Two of these span the front of each cabin, one below the door opening and one above it, so 40 a year. They fit between posts 1,240 mm apart. Each post offers two M8 screws, 22.5 and 67.5 mm below the beam's top and 22.5 mm behind the cabin's front face, reaching 20.5 mm past the post's surface.

The lower beam supports the front 15 mm of a steel table on its top. The upper one carries the roof, held by M6 screws in its top, and the door locks behind it near mid-span; someone forcing a door can pull it forwards with 2.5 kN, along a line 25.5 mm below its underside. Both need places to attach stops and brackets at the back, chosen late. The beam may be up to 50 mm deep front to back and 100 mm high. Glass dust settles on everything, and the front is wiped daily.

The forced door decides the section, since it bends the beam across its narrow depth. I take slotted 6063-T6 profile, 45 deep and 90 high, with about 26 cm⁴ in that direction. As a simple span, 2,500 × 1,240 ÷ 4 = 775 N m, and 775,000 × 22.5 ÷ 262,000 = 67 MPa, well within this alloy. It would bow by about 5 mm under that pull and spring back.

The version with one closed side faces the front, so there is no slot there to gather dust. That leaves the lower beam's top slot, 8.2 mm wide and 14.5 mm deep, 3.4 mm in front of the table's edge. Left open, it fills with glass dust, so I close it with a bought plastic cover strip for this profile, cut to 1,240 mm and pressed in flush from above: 20 strips a year. The upper beam needs none, as the roof covers its top slot. The slots behind take nuts wherever a bracket ends up, without drilling.

The beam is sawn to 1,240 mm. Both cores are tapped M8 at each end, 23 mm deep for the 20.5 mm of screw. Two screws 45 mm apart also keep it from rolling. The pull passes 70.5 mm below the beam's middle, so it twists each end with 2,500 × 70.5 ÷ 2 = 88,000 N mm, or 2.0 kN on each screw. With its share of the pull itself, the lower screw bears 2.6 kN sideways, which an M8 takes easily.

CAD program (CadQuery, mm):

```python
"""Front beam, drawn on end: its length runs up z from 0, x = 0 and y = 0 are the middle of its section, its closed front is +x and its top is -y."""

import cadquery as cq

CORE = 6.8  # tap drill
P = 45  # profile with 8 mm slots and M8 cores, anodised as sold
SLOT, SLOT_LIP, SLOT_DEPTH, SLOT_SKIN, SLOT_WIDE, END_THREAD = 8.2, 4.5, 14.5, 2, 26, 23
INSIDE_X = 620
LONG = 2 * INSIDE_X

cores = [(0, -P / 2), (0, P / 2)]
face, wide, floor = P / 2, SLOT_WIDE / 2, P / 2 - SLOT_DEPTH
room = [(face - SLOT_SKIN, wide), (wide + 2.2, wide), (floor, floor - 2.2)]
lip = [(face + 1, SLOT / 2), (face - SLOT_LIP, SLOT / 2), (face - SLOT_LIP, 7), (face - SLOT_SKIN, 7)]
web = [(face - SLOT_SKIN, 7.5), (wide, 7.5), (6, SLOT_DEPTH)]


def both(half):
    return half + [(x, -y) for x, y in half[::-1]]


def prism(points):
    return cq.Workplane("XY").polyline(points).close().extrude(LONG)


slot = prism(both(lip + room))
hollow = prism(both(room))

# the lower one's top slot gets a bought cover strip, pressed in flush
rail = cq.Workplane("XY").rect(P, 2 * P).extrude(LONG).edges("|Z").fillet(2)
for x, y in cores:
    rail = rail.cut(slot.rotate((0, 0, 0), (0, 0, 1), 180).translate((x, y, 0)))
    rail = rail.cut(hollow.translate((x, y, 0)))
rail = rail.cut(slot.rotate((0, 0, 0), (0, 0, 1), 90).translate((0, P / 2, 0)))
rail = rail.cut(slot.rotate((0, 0, 0), (0, 0, 1), -90).translate((0, -P / 2, 0)))
rail = rail.cut(prism(both(web + [(-x, y) for x, y in web[::-1]])))
rail = rail.cut(cq.Workplane("XY").rarray(P - 9.5, 2 * P - 9.5, 2, 2).rect(5.5, 5.5).extrude(LONG))
rail = rail.cut(cq.Workplane("XY").pushPoints(cores).circle(CORE / 2).extrude(LONG))

end_holes = cq.Workplane("XY").pushPoints(cores).circle(8 / 2).extrude(END_THREAD)
rail = rail.cut(end_holes).cut(end_holes.translate((0, 0, LONG - END_THREAD)))

result = rail
```
